- Covers a vacuum pump's finned cylinder and guides cooling air along it to the fan.
- Datum: x = 0 at the fan housing's wall, z = 0 on the floor; shaft at y 15, z 146.
- Filter housing closes the side at y −58; above z 218 a block leans 21° toward +y.
- Fins reach y 156.4. Little air may bypass them.
- Two M5 posts, up to 155 °C: x 40 and 135, z 152.4, ending at y 161.6 and 160.8.
- Passing through: lifting eye, x 33, y 6, 33 mm wide at z 279, sling space above 282; 30 mm buffers, x 130, y −38 and 80; 40 mm silencer, x 84, z 44.
- People may lean on the roof; a cast rest stands at x 33, y −18, z 275.2.
- End hood seats at x 192. Its M5 screws, at y/z −23/266, 151.5/249, −21/18 and 151.5/30, are undone every 3,000 hours. A 155 mm cover, centred at y 21.4, z 152.4, then comes out.
- 3,000 a year.

Castings already close two sides, so the hood is a shell with only a roof, a far side and a floor, plus a frame at the service end. It stays about 1 mm off those castings.

I mould it in PA6-GF30 with 3 mm walls. The posts may reach 155 °C; this nylon melts at about 220 °C, but its ageing at the posts is to be tested. The mould opens along the shaft, with 0.5° of draft on the walls and only 0.1° on the two long edges beside the filter housing and the block. Holes in the roof, side and floor lie across that pull and need slides.

- The far wall runs 4 to 5.5 mm from the fin tips, so most air goes between the fins.
- The roof is arched for stiffness. It clears the cast rest by about 0.4 to 1 mm and settles on it under a leaning person.
- Holes of 35, 33 and 42 mm clear the eye, buffers and silencer.
- The end frame is about 10 mm wide. It stiffens the edge, seats the end hood and lets the 155 mm cover through.
- Four 12 mm bosses take heat-set brass inserts, because repeated undoing would wear threads cut in plastic.

The part in build123d (millimetres):

```python
"""Cylinder hood. X, Y and Z here are the brief's y, z and x, from the same origin."""

from math import radians, sin, tan
from build123d import *

DRAFT = 1
AXIS_Z = 146
OFFSET = 9
OFFSET_ANGLE = 45  # from the shaft's axis up to the bore's, away from the filter housing
BORE_Z = AXIS_Z + OFFSET * sin(radians(OFFSET_ANGLE))
EYE = (33, 6, 272)
HOOD_POSTS = (40, 135)
FOOT_D = 30
FOOT_H = 15
FRONT_FEET = [(130, -38), (130, 80)]
HALF_W = 165
ARCH_R = 690
CROWN = 303
BACK_Y = -58
PAD_Z = 218
SEPARATOR = (84, 44)
SILENCER_D = 40
INSERT_HOLE = {5: 6.4, 6: 8}
INSERT_DRAFT = 0.6
BLOCK_Z = PAD_Z
BLOCK_LEAN = 22
BACK_LEAN = BLOCK_LEAN - DRAFT
HOOD_L, HOOD_WALL, HOOD_DRAFT, HOOD_CROWN, BELLY, BELLY_R = 192, 3, 0.5, 279.5, 4.5, 1000
HOOD_FRAME = 12
END_SCREWS = [(-23, 266), (151.5, 249), (-21, 18), (151.5, 30)]
EYE_HOLE = 35
FOOT_HOLE = FOOT_D + 3
EXHAUST_HOLE = SILENCER_D + 2
HOOD_GAP = 1  # to the castings round it
LOW = (Align.CENTER, Align.CENTER, Align.MIN)
HIGH = (Align.CENTER, Align.CENTER, Align.MAX)
CUT = Mode.SUBTRACT


def slope(angle):
    return tan(radians(angle))


def facing(point, way):
    return Location(Plane(point, z_dir=way))


def level(points, z, way=1):
    """Places at height z that look up, or down."""
    return [facing((*p, z), (0, 0, way)) for p in points]


def rect(xs, ys, r=0):
    with BuildSketch() as sketch:
        with Locations((sum(xs) / 2, sum(ys) / 2)):
            Rectangle(xs[1] - xs[0], ys[1] - ys[0])
        if r:
            fillet(sketch.vertices(), r)
    return sketch.sketch


def drafted(sketch, z0, z1, r=0, angle=DRAFT):
    """The sketch at z0, narrowing on its way to z1, where its edge has the radius r."""
    root = Plane((0, 0, z0), z_dir=(0, 0, z1 - z0))
    with BuildPart() as body:
        extrude(Pos(0, 0, z0) * sketch, abs(z1 - z0), dir=root.z_dir)
        draft(body.faces() - body.faces().filter_by(Plane.XY), root, angle)
        if r:
            fillet(body.edges().group_by(Axis.Z)[-1 if z1 > z0 else 0], r)
    return body.part


def bosses(points, d, z0, z1, angle=DRAFT, mode=Mode.ADD):
    """Round bosses, d across at z1, that widen toward their roots at z0."""
    h = abs(z1 - z0)
    with Locations(*level(points, z0, 1 if z1 > z0 else -1)):
        Cone(d / 2 + h * slope(angle), d / 2, h, align=LOW, mode=mode)


def drill(places, d, depth):
    with Locations(*places):
        Cylinder(d / 2, depth, align=HIGH, mode=CUT)


def hood_side(x):
    """y of the cylinder hood's far side."""
    return HALF_W - (x - HOOD_GAP) * slope(HOOD_DRAFT)


POST_ENDS = [(x, hood_side(x) - HOOD_WALL - 0.03, BORE_Z) for x in HOOD_POSTS]


def arched(ys, floor, crown):
    with BuildSketch() as sketch:
        with Locations((0, crown - ARCH_R)):
            Circle(ARCH_R)
        add(rect(ys, (floor, crown + 1)), mode=Mode.INTERSECT)
    return sketch.sketch


def hood_section(inset, front=-HALF_W, r=0):
    """The cylinder hood's outline at the fan housing, less an inset."""
    with BuildSketch() as section:
        add(arched((front, HALF_W - inset), -10, HOOD_CROWN - inset))
        with Locations((0, BELLY + BELLY_R)):
            Circle(BELLY_R - inset, mode=Mode.INTERSECT)
        if r:
            fillet(section.vertices().group_by(Axis.X)[-1], r)
    return section.sketch


def behind_block(gap):
    """All that lies behind the filter housing and the block."""
    with BuildSketch() as plan:
        Polygon((BACK_Y + gap, -10), (2 * HALF_W, -10), (2 * HALF_W, CROWN), (BACK_Y + gap + (CROWN - BLOCK_Z) * slope(BACK_LEAN), CROWN), (BACK_Y + gap, BLOCK_Z), align=None)
    return plan.sketch


with BuildPart() as hood:
    add(drafted(hood_section(0, r=4.7), HOOD_GAP, HOOD_L, angle=HOOD_DRAFT))
    add(drafted(hood_section(HOOD_WALL, -HALF_W - 10, 3.2), HOOD_GAP, HOOD_L - HOOD_WALL, 0.5, HOOD_DRAFT), mode=CUT)
    add(drafted(hood_section(HOOD_FRAME, -HALF_W - 10), HOOD_L - HOOD_WALL, HOOD_L, angle=3), mode=CUT)
    bosses(END_SCREWS, 12, HOOD_L, HOOD_L - 12)
    add(drafted(behind_block(HOOD_GAP), 0, HOOD_L, angle=0.1), mode=Mode.INTERSECT)
    bosses(END_SCREWS, INSERT_HOLE[5] - 2 * 12 * slope(INSERT_DRAFT), HOOD_L, HOOD_L - 12, INSERT_DRAFT, CUT)  # for heat-set inserts
    drill([facing((EYE[1], CROWN, EYE[0]), (0, 1, 0))], EYE_HOLE, 30)
    drill([facing((y, 0, x), (0, -1, 0)) for x, y in FRONT_FEET], FOOT_HOLE, FOOT_H)
    drill([facing((HALF_W, z, x), (1, 0, 0)) for x, _, z in POST_ENDS], 5.5, 6)
    drill([facing((HALF_W, *SEPARATOR[::-1]), (1, 0, 0))], EXHAUST_HOLE, 6)

result = hood.part
```
